A small servo needs 100,000 covers a year to close the underside of its 40.5 x 20.5 mm metal case against splashes. From the centre of the case's lower face, z up, the cover locates in a recess of 38.4 x 18.4 mm, 3 mm deep, under a circuit board at z = 2, whose edge at x = -0.9 it must keep off a 17 mm motor at x = -10; the motor reaches down to z = -5.0 and its tags to -5.3. A grommet neck 5.9 mm wide passes the +x end down to z = -4.35, a 0.6 mm sealing cord runs round the joint, and four 2 mm screws with 4 mm heads and 0.5 mm rings pull with about 160 N each at x = ±17.6, y = ±7.6, all within 11 mm below the joint.

The cover is moulded in PA6-GF30, which is stiff enough for the screw heads and gives glands and recesses in one shot. It is 8 mm deep with a 1.4 mm floor.

A spigot of 38.3 x 18.3 mm centres it with 0.05 mm of play per side. It is 1.8 mm high, so it stays 0.2 mm below the board and can't hold the joint open. Beside the motor only 0.53 mm of spigot would remain, so it is left out there over 5.6 mm on three sides. Two ribs rise beside the board's edge and keep it off the motor.

The gland round the spigot is 0.43 mm deep and squeezes the 0.6 mm cord by 28%. The screw heads sink into open corners 1.7 mm deep. Their ring glands are 2.8 mm across, which leaves each head 6.4 mm2 of seat, or 25 MPa. The grommet's notch is open at the top, so the grommet drops in and the mould needs no slide.

The part in CadQuery (millimetres):

```python
"""Bottom cover. Origin: centre of its underside, z up; the case's lower face, the brief's z = 0, is at z = 8 here."""

import math

import cadquery as cq

LENGTH, WIDTH, CORNER_R = 40.5, 20.5, 1.6
BOTTOM_H, CASE_H = 8, 19.3
SEAM = BOTTOM_H + CASE_H  # joint of middle case and top cover; the gearbox's heights count from it
DRAFT = 1
WALL = 1.15
LEAD_IN, FLOAT = 0.3, 0.2  # the float keeps a moulded height from holding a cover open
SCREW_X, SCREW_Y = 17.6, 7.6
SCREW_HOLE = 2.2
SCREW_SPOTS = [(sx * SCREW_X, sy * SCREW_Y) for sx in (-1, 1) for sy in (-1, 1)]
SPIGOT_L = 38.3
SPIGOT_W = 18.3
SPIGOT_R = 0.8
GLAND_W = 0.73
GLAND_H = 0.43
STAGE_1 = (0.3, 10, 50)  # the finest hob's module
STAGE_4 = (0.5, 11, 34)


def centres(stage):
    module, pinion, wheel = stage
    return module * (pinion + wheel) / 2


OUT_X = 10.25
CENTRE_X = OUT_X - centres(STAGE_4)
MOTOR_X = CENTRE_X - centres(STAGE_1)
EDGE_R = 0.4
DECK_BOTTOM = -3.1
MOTOR_D = 17
MOTOR_L = 20
BOTTOM_CHAMFER, BOTTOM_FLOOR, SPIGOT_H, SPIGOT_WALL, SPIGOT_GAP = 1.3, 1.4, 1.8, 0.8, 5.6
HEAD_RECESS_R, HEAD_RECESS_H, TUBE_R = 2.3, 1.7, 1.9
SCREW_GLAND_D = 2.8
SCREW_GLAND_H = 0.6
PLATE_L, PLATE_W, PLATE_SINK = 26, 14, 0.15  # sunk field for the maker's marks
DIMPLE_D, DIMPLE_SINK = 2.2, 0.4
BOARD_Z = BOTTOM_H + SPIGOT_H + FLOAT
BOARD_T = 1
BOARD_X0 = -0.9
BOARD_PLAY, BOARD_STOP_W = 0.2, 1.4  # play all round; two ribs of the bottom cover keep the board off the motor
NOTCH_W = 5.6
NOTCH_Z = 3.8


def rounded(length, width, radius, z=0):
    """A rectangle with rounded corners at height z."""
    outline = cq.Sketch().rect(length, width).vertices().fillet(radius).reset()
    return cq.Workplane("XY", origin=(0, 0, z)).placeSketch(outline)


def spigot(grow=0, z=0):
    """Outline of the spigots, grown all round."""
    return rounded(SPIGOT_L + 2 * grow, SPIGOT_W + 2 * grow, SPIGOT_R + grow, z)


def corners(radius, z=0):
    """A quarter-round pad about each case screw, run out into its corner."""
    pads = (
        cq.Sketch()
        .rarray(2 * (SCREW_X + radius), 2 * (SCREW_Y + radius), 2, 2)
        .rect(4 * radius, 4 * radius)
        .reset()
        .vertices()
        .fillet(radius)
        .reset()
    )
    return cq.Workplane("XY", origin=(0, 0, z)).placeSketch(pads)


top = BOTTOM_H + SPIGOT_H
room = rounded(SPIGOT_L - 2 * SPIGOT_WALL, SPIGOT_W - 2 * SPIGOT_WALL, SPIGOT_R, top).extrude(
    BOTTOM_FLOOR - top, taper=DRAFT / 2
)
for radius, height in ((TUBE_R, top), (HEAD_RECESS_R + WALL, HEAD_RECESS_H + WALL)):
    room = room.cut(corners(radius, height).extrude(-height, taper=-DRAFT / 2))
room = room.faces("<Z").edges().fillet(EDGE_R)
room = room.union(  # the wall gives way to the motor
    cq.Workplane("XY", origin=(MOTOR_X, 0, top))
    .circle(MOTOR_D / 2 + 0.12)
    .extrude(SEAM + DECK_BOTTOM - MOTOR_L - top, taper=DRAFT / 2)
)

cover = (
    rounded(LENGTH, WIDTH, CORNER_R, BOTTOM_H)
    .extrude(-BOTTOM_H, taper=DRAFT)
    .faces("<Z")
    .edges()
    .chamfer(BOTTOM_CHAMFER)
    .union(spigot(0, BOTTOM_H).extrude(SPIGOT_H))
    .faces(">Z")
    .edges()
    .chamfer(LEAD_IN, LEAD_IN / 2)
    .cut(room)
)

# gland of the case seal
gland = spigot(GLAND_W, BOTTOM_H).extrude(-GLAND_H).cut(spigot(0, BOTTOM_H).extrude(-GLAND_H))
cover = cover.cut(gland)

# stops of the board, drawn at their foot, where the draft has widened them
stop_y = (SPIGOT_W - LEAD_IN - BOARD_STOP_W - FLOAT) / 2
stop_h = BOARD_Z + BOARD_T - FLOAT - BOTTOM_FLOOR
stop_grow = stop_h * math.tan(math.radians(DRAFT / 2))
cover = cover.union(
    cq.Workplane("XY", origin=(BOARD_X0 - BOARD_PLAY - SPIGOT_WALL / 2, 0, BOTTOM_FLOOR))
    .pushPoints([(0, -stop_y), (0, stop_y)])
    .rect(SPIGOT_WALL + 2 * stop_grow, BOARD_STOP_W + 2 * stop_grow)
    .extrude(stop_h, taper=DRAFT / 2)
)

# the spigot stops short where the motor would leave it too thin
for length, width in ((SPIGOT_GAP, WIDTH), (WIDTH, SPIGOT_GAP)):
    cover = cover.cut(
        cq.Workplane("XY", origin=(MOTOR_X, 0, BOTTOM_H)).rect(length, width).extrude(SPIGOT_H)
    )

# open corners for the screw heads
cover = cover.cut(corners(HEAD_RECESS_R, HEAD_RECESS_H).extrude(-HEAD_RECESS_H, taper=-2 * DRAFT))

cover = cover.cut(rounded(PLATE_L, PLATE_W, BOTTOM_CHAMFER).extrude(PLATE_SINK))
cover = cover.cut(
    cq.Workplane(obj=cq.Solid.makeCone(DIMPLE_D / 2, DIMPLE_D / 2 - DIMPLE_SINK, DIMPLE_SINK))
)

# notch for the grommet
cover = cover.cut(
    cq.Workplane("XY", origin=(LENGTH / 2, 0, NOTCH_Z))
    .rect(NOTCH_W, NOTCH_W)
    .extrude(top - NOTCH_Z, taper=-DRAFT / 2)
)

# screw holes
screws = cq.Workplane("XY", origin=(0, 0, HEAD_RECESS_H)).pushPoints(SCREW_SPOTS)
cover = cover.cut(screws.circle(SCREW_HOLE / 2).extrude(top - HEAD_RECESS_H, taper=DRAFT / 2))

# glands under the heads
cover = cover.cut(
    cq.Workplane("XY", origin=(0, 0, HEAD_RECESS_H))
    .pushPoints(SCREW_SPOTS)
    .circle(SCREW_GLAND_D / 2)
    .extrude(SCREW_GLAND_H, both=True)
)

result = cover
```
